Two of these carry a parcel under a drone, one along each long side of the carton. Datum: the axis of the shaft that turns it.

- The shaft, 6.35 mm in diameter, has a flat facing the carton, 2.4 mm from the axis, with seven M2.5 threads at 30 mm pitch.
- The carton's side is 11 mm inboard of the axis and its bottom 45 mm below. The lift table's edge is 51 mm inboard.
- Bush flanges face each other 218.4 mm apart; the part must locate the shaft between them.
- To release, it turns 40 degrees outward. It must then reach no more than 7 mm inboard of the axis, and stay off the ground, 65 mm below.
- Load down at its inner edge: 35 N in steady flight, 51 N at full throttle.
- 24 a year, used in rain.

An angle of sheet does this: a web screwed to the shaft's flat and a lip under the carton. I cut it by laser and fold it once. The sheet is 1.21 mm 5052-H32, which takes the 1.5 mm inside bend without cracking.

The lip ends 42 mm from the axis, so it holds 31 mm of the carton and stays 9 mm off the table. Turned by 40 degrees, the part reaches 6 mm inboard and passes 2.6 mm above the ground; a longer lip would soon touch.

At the tip, 51 N bends the 200 mm wide fold with about 41 MPa. Round the seven screws, counting 10 mm of web at each, it is about 120 MPa against 190. The tip sinks some 2.2 mm under that load.

Two arcs up to 16 mm deep lighten the lip's edge. At the top, the web runs out into ears 217.6 mm across, which bear on the bush flanges with 0.4 mm of play at each end.

The part in build123d (millimetres):

```python
"""Jaw. The hinge's axis is y; the lip points to -x."""

from build123d import *

SHEET_T, BEND_R = 1.21, 1.5
CARTON_Z = 20
SHAFT_X = 141
SHAFT_Z = 65
SHAFT_FLAT = 2.4
JAW_HALF, JAW_TIP_X, JAW_TOP, JAW_EAR = 100, 99, 5, 108.8
JAW_SCREW_YS = range(-90, 91, 30)
SCALLOP = (32, 98, 16)  # from, to, depth
JAW_DOWN = SHAFT_Z - CARTON_Z  # from the shaft's axis to the face that carries the carton
JAW_IN = SHAFT_X - JAW_TIP_X
JAW_EAR_H, JAW_EAR_R, JAW_HOLE = 11, 6, 2.7


def jaw_outline(length):
    """The jaw from its scalloped edge on, for that length along x."""
    start, end, depth = SCALLOP
    radius = ((end - start) ** 2 / 4 + depth**2) / (2 * depth)
    with BuildSketch() as outline:
        with Locations((-JAW_IN, 0)):
            Rectangle(length, 2 * JAW_HALF, align=(Align.MIN, Align.CENTER))
        with Locations(*[(depth - radius - JAW_IN, s * (start + end) / 2) for s in (-1, 1)]):
            Circle(radius, mode=Mode.SUBTRACT)
        fillet(outline.vertices().group_by(Axis.X)[0], 1)
    return outline.sketch


def jaw_ears():
    """The top of the jaw's web, whose ears bear on the bushes' flanges; x is upward from the hinge's axis."""
    with BuildSketch() as ears:
        with Locations((JAW_TOP, 0)):
            Rectangle(JAW_EAR_H, 2 * JAW_EAR, align=(Align.MAX, Align.CENTER))
            Rectangle(2 * JAW_EAR_H, 2 * JAW_HALF, align=(Align.MAX, Align.CENTER))
        fillet(ears.vertices().group_by(Axis.X)[1].filter_by(lambda v: abs(v.Y) < JAW_EAR - 1), JAW_EAR_R)
    return ears.sketch


back = -SHAFT_FLAT
with BuildPart() as jaw:
    with BuildSketch(Plane.XZ) as section:
        Polygon((back, JAW_TOP), (back - SHEET_T, JAW_TOP), (back - SHEET_T, -JAW_DOWN), (-JAW_IN, -JAW_DOWN), (-JAW_IN, -JAW_DOWN - SHEET_T), (back, -JAW_DOWN - SHEET_T), align=None)
        heel = section.vertices().filter_by(lambda v: v.Y < 0 and v.X > -JAW_IN + 1).sort_by(Axis.X)
        fillet(heel[0], BEND_R)
        fillet(section.vertices().group_by(Axis.X)[-1].sort_by(Axis.Y)[0], BEND_R + SHEET_T)
    extrude(amount=JAW_HALF, both=True)
    extrude(jaw_outline(JAW_IN), amount=2 * JAW_DOWN, both=True, mode=Mode.INTERSECT)
    extrude(Plane((back, 0, 0), x_dir=(0, 0, 1), z_dir=(-1, 0, 0)) * jaw_ears(), amount=SHEET_T, dir=(-1, 0, 0))
    with Locations(*[(back, y, 0) for y in JAW_SCREW_YS]):
        Cylinder(JAW_HOLE / 2, 4 * SHEET_T, rotation=(0, 90, 0), mode=Mode.SUBTRACT)

result = jaw.part
```
